This plate ties the pedestal of a welding robot to a workshop floor. The floor has four M20 anchors on a 760 mm square. Centred on that square stands a square steel column, 203 mm across, with four upright ribs welded to the middle of its sides; along the floor the ribs reach 427 mm from the column's axis. Column and ribs are both welded to the plate.

When the robot starts or stops hard, the pedestal tips with up to 5.5 kN m in any direction. If the robot runs into its end stop, it also twists with 7.4 kN m. The workshop is dry and dusty, and 600 are needed a year.

The anchors set the size: a 900 mm square leaves 70 mm from each hole's centre to the edge. The plate is flat with four holes, so it's laser cut from S235, which welds well, and painted with the finished pedestal.

Tipping over a corner loads one anchor most: 5.5 kN m over the 1.075 m diagonal is 5.1 kN. The nearest firm support is the line between two rib ends, 236 mm away and about 600 mm long. In 15.88 mm plate that gives 5,100 × 236 / (600 × 15.88² / 6) ≈ 48 MPa, well under the steel's 235.

The twist puts 7.4 / (4 × 0.537) = 3.4 kN sideways on each anchor, which is little for this thickness. Holes of 22 mm leave 2 mm for anchors that were drilled slightly out of place. The corners are rounded to 20 mm.

The part in OpenSCAD (millimetres):

```openscad
// Floor plate.

$fn = 96;

FLOOR_SIDE = 900;
FLOOR_T = 15.88;
FLOOR_R = 20;
ANCHOR_D = 22;
ANCHOR_AT = 380;

module floor_flat() {
    difference() {
        offset(r = FLOOR_R)
            square(FLOOR_SIDE - 2 * FLOOR_R, center = true);
        for (x = [-ANCHOR_AT, ANCHOR_AT], y = [-ANCHOR_AT, ANCHOR_AT])
            translate([x, y])
                circle(d = ANCHOR_D);
    }
}

linear_extrude(height = FLOOR_T)
    floor_flat();
```
